- Hand lever that locks a tool onto a loader's coupler. A quarter turn drives a locking wedge at least 45 mm, and it must stay locked under load.
- Origin at the lever's pivot, a 15 mm sleeve; y points to the wedge, x outward. The same piece, turned over, serves the other side.
- The wedge slides along x = 0. A sprung link, 150 mm between pins, joins it to the lever with a 12 mm pin.
- Locked, the lever rests on a 20 mm round stop at (-113, 39.5).
- Open, it meets the square end of a 10 mm plate, at x = 36 to 46 and y = -5.
- A spring and a 34 mm friction washer clamp it at the pivot.
- Worked by a gloved hand with up to 250 N; mud and rain.
- 20 a year.

A crank of 45 mm with a 150 mm link moves the wedge 49 mm in 90 degrees. I set the crank hole at 86 degrees, 4 degrees past the dead centre, so a push from the wedge presses the lever onto its stop.

All of this lies in one plane, so the lever is 8 mm S355 plate, cut by laser. The holes are 15.3 and 12.3 mm, for free turning on sleeve and pin. Around the pivot the plate is at least 34 mm in radius and covers the friction washer.

The handle reaches about 255 mm, so the hand has more than five times the crank's leverage. It is some 27 mm wide. A pull of 250 N, 150 mm from its root, gives about 39 MPa. Its straight upper edge lies on the stop. A short nose beside the pivot has a flat that meets the plate's end after 90 degrees.

CAD program (build123d, mm):

```python
"""Latch lever."""

import math
from functools import cache
from build123d import *

EAR_END = -350
LEVER_Y = -345
LEVER_T = 8
CRANK = 45
CRANK_ANGLE = 86
LEVER_EDGE = [(-90, 18), (-240, 86)]  # it lies on the stop when latched; unlatched, the lever's nose meets the square end of the 10 mm plate
LEVER_OUTLINE = [(EAR_END - LEVER_Y, -20), (EAR_END - LEVER_Y, -54, 3), (-22, -54, 6), (-45, -22, 15), (-95, -10, 60), (-250, 62, 11), (*LEVER_EDGE[1], 11), (*LEVER_EDGE[0], 60),
                 (-22, 24, 10), (-12, 62, 14), (20, 60, 14), (24, 10)]
LEVER_SLEEVE = (15, 2)
TRUNNION_PIN = 12


def polar(centre, radius, angle):
    return centre[0] + radius * math.cos(math.radians(angle)), centre[1] + radius * math.sin(math.radians(angle))


def outline(points):
    """A face through the corners; a third number rounds its corner."""
    corners = []
    for before, here, after in zip([points[-1], *points], points, [*points[1:], points[0]]):
        p = Vector(here[:2])
        if len(here) > 2 and here[2]:
            a, b = (Vector(before[:2]) - p).normalized(), (Vector(after[:2]) - p).normalized()
            half = math.acos(a.dot(b)) / 2
            reach = here[2] / math.tan(half)
            corners.append((p + a * reach, p + (a + b).normalized() * (here[2] / math.sin(half) - here[2]), p + b * reach))
        else:
            corners.append((p,))
    edges = []
    for corner, following in zip(corners, [*corners[1:], corners[0]]):
        if len(corner) == 3:
            edges.append(Edge.make_three_point_arc(*corner))
        if (following[0] - corner[-1]).length > 1e-6:
            edges.append(Edge.make_line(corner[-1], following[0]))
    return Face(Wire(edges))


def holes(diameter, *points):
    with Locations(*points):
        Circle(diameter / 2, mode=Mode.SUBTRACT)


@cache
def make_latch_lever():
    with BuildPart() as lever:
        with BuildSketch():
            add(outline(LEVER_OUTLINE))
            Circle(34)
            holes(LEVER_SLEEVE[0] + 0.3, (0, 0))
            holes(TRUNNION_PIN + 0.3, polar((0, 0), CRANK, CRANK_ANGLE))
        extrude(amount=LEVER_T / 2, both=True)
    return lever.part


result = make_latch_lever()
```
